The slide bed of a sewing machine rests on two welded frame tubes, and its height decides whether the needle plate lies flush with the table. Frame and castings scatter, so the gap between bed and tubes is 2 mm nominal but may be anything from 0 to 4. Design the piece that fills it, one on each tube.

The bed is 753 mm long. M6 screws pass through bed and filler into thin-head rivet nuts in each tube, at 65, 455, 585 and 710 mm from the bed's left end. The nuts' heads, about 10 mm across, stand a few tenths of a millimetre above the tube. On the rear tube this line of screws runs 10 mm inside the bed's edge. The tubes are 40 mm wide and painted.

Slide and head weigh about 66 kg, and the bed must not rock or settle. The fitter has to be able to change the height during assembly. 240 pieces a year.

The piece must be flat, even in thickness and easy to exchange, so I use a strip of sheet whose thickness is chosen at assembly. It is drawn at 2 mm. As it lies on the nuts' heads, it must be thinner than the gap by their height. A gap smaller than the heads can't be met: the bed would stand up to a few tenths too high. So the tubes must be welded 0.5 mm lower, which makes the gap 0.5 to 4.5 mm and leaves room for the heads. Rolled sheet comes in even thickness, and laser cutting makes any gauge from the same outline without tooling. Stainless steel 304 needs no coating, which would add to the height and creep under the screws.

The strip runs the bed's full 753 mm, so one piece serves all four screws of a tube. It lies on the heads of the rivet nuts, so the bed is borne at the eight screws and not along its whole length. That is enough: the bed is a steel plate 239 mm wide and 12 mm thick, and even with all 650 N in the middle of its widest span, 390 mm, it sags only 650 x 390³ / (48 x 210,000 x 34,400) = about 0.1 mm. It is 20 mm wide: with the screws 10 mm inside the rear edge, that is the widest strip that is centred on them and does not stick out. Four 6.6 mm holes follow the screws. Corners of 3 mm radius spare the fitter's hands. The weight, about 650 N over eight heads with some 44 mm² each round the 6.6 mm hole, presses with only about 2 MPa. The screws press far harder: tightened to 8 N m, each pulls with about 8,000 / (0.2 x 6) = 6,700 N, which is some 150 MPa on its head. That is still below the yield point of 304, about 210 MPa, so the strip does not settle.

The model, in CadQuery:

```python
"""Bed shim. Its thickness is chosen at assembly, so that the needle plate lies flush with the table.

x is measured from the right side of the machine's cabinet, so the bed's left end is at x = -805; y = 0 is the line of screws, z = 0 the strip's underside.
"""

import cadquery as cq

CLEAR = {3: 3.4, 4: 4.5, 5: 5.5, 6: 6.6, 8: 9, 10: 11}  # ISO 273 medium

BED_X = (-805, -52)
BED_SHIM_W, BED_SHIM_T = 20, 2
BED_BOLT_XS = (-740, -350, -220, -95)

result = (
    cq.Workplane("XY")
    .center(sum(BED_X) / 2, 0)
    .rect(BED_X[1] - BED_X[0], BED_SHIM_W)
    .extrude(BED_SHIM_T)
    .edges("|Z")
    .fillet(3)
    .cut(
        cq.Workplane("XY")
        .pushPoints([(x, 0) for x in BED_BOLT_XS])
        .circle(CLEAR[6] / 2)
        .extrude(BED_SHIM_T)
    )
)
```
